Four hydraulic quick couplings for a mower's front attachment need a firm stand on top of its left lift arm.

- The arm is a pair of upright 10 mm plates with level top edges. Measured outward from the outer plate's outer face, they lie at -10 to 0 mm and -70 to -60 mm.
- The couplings point forward and have M18 bulkhead threads with lock nuts. They sit 24 mm to each side of that outer face, at 139 and 204 mm above the arm's edge.
- Two dust caps hang on tethers, which are tied on 42 mm out, at 102 and 162 mm up.
- Crews push hoses home by hand: 300 N along the arm, at any coupling.
- Mud, oil, and no room for loose parts.

The couplings need a flat wall across the arm, so I make it a single S355 plate, laser-cut, 12 mm thick and welded upright onto both arm plates. The foot is 75 mm wide, just enough to span the pair. Above it the plate widens outward, to 120 mm at most and 112 mm at the top, because the couplings are centred on the arm's outer face and not between its plates.

The worst push is at the upper couplings: 300 N x 204 mm = 61 Nm. The weakest place is the foot, where only two patches of 10 x 12 mm bear. The outer one is nearer to the load. Even if it takes all of it, that is 255 MPa before the weld beads add to the section, which S355 takes.

Four 18.5 mm holes let the bulkhead threads through, each with at least 22 mm of plate to the side edge. Each tether has a 10 mm hole of its own, 42 mm out and 102 or 162 mm above the arm's edge: with the lower hole alone, the upper tether would meet plain plate. The corners above the foot are rounded.

CAD program (CadQuery, mm):

```python
"""Left bracket. x points forward, y outward from the outer arm plate's outer face; the arm's top edge lies at z = 38."""

import cadquery as cq

BRACKET_T = 12
COUPLER_Z = (177, 242)
COUPLERS = [(18, y, z) for z in COUPLER_Z[::-1] for y in (-24, 24)]  # thread, y, z

bracket = (
    cq.Workplane("YZ")
    .polyline([(-70, 38), (5, 38), (56, 130), (56, COUPLER_Z[1] + 30), (-56, COUPLER_Z[1] + 30)])
    .close()
    .extrude(BRACKET_T)
)
bracket = bracket.edges("|X").edges(">Y").edges("<Z").fillet(20)
bracket = bracket.edges("|X and >Z").fillet(14)

for d, y, z in COUPLERS:
    bracket = bracket.pushPoints([(y, z)]).circle((d + 0.5) / 2).cutBlind(BRACKET_T)
bracket = bracket.pushPoints([(42, 140), (42, 200)]).circle(10 / 2).cutBlind(BRACKET_T)  # for the dust caps' tethers

result = bracket
```
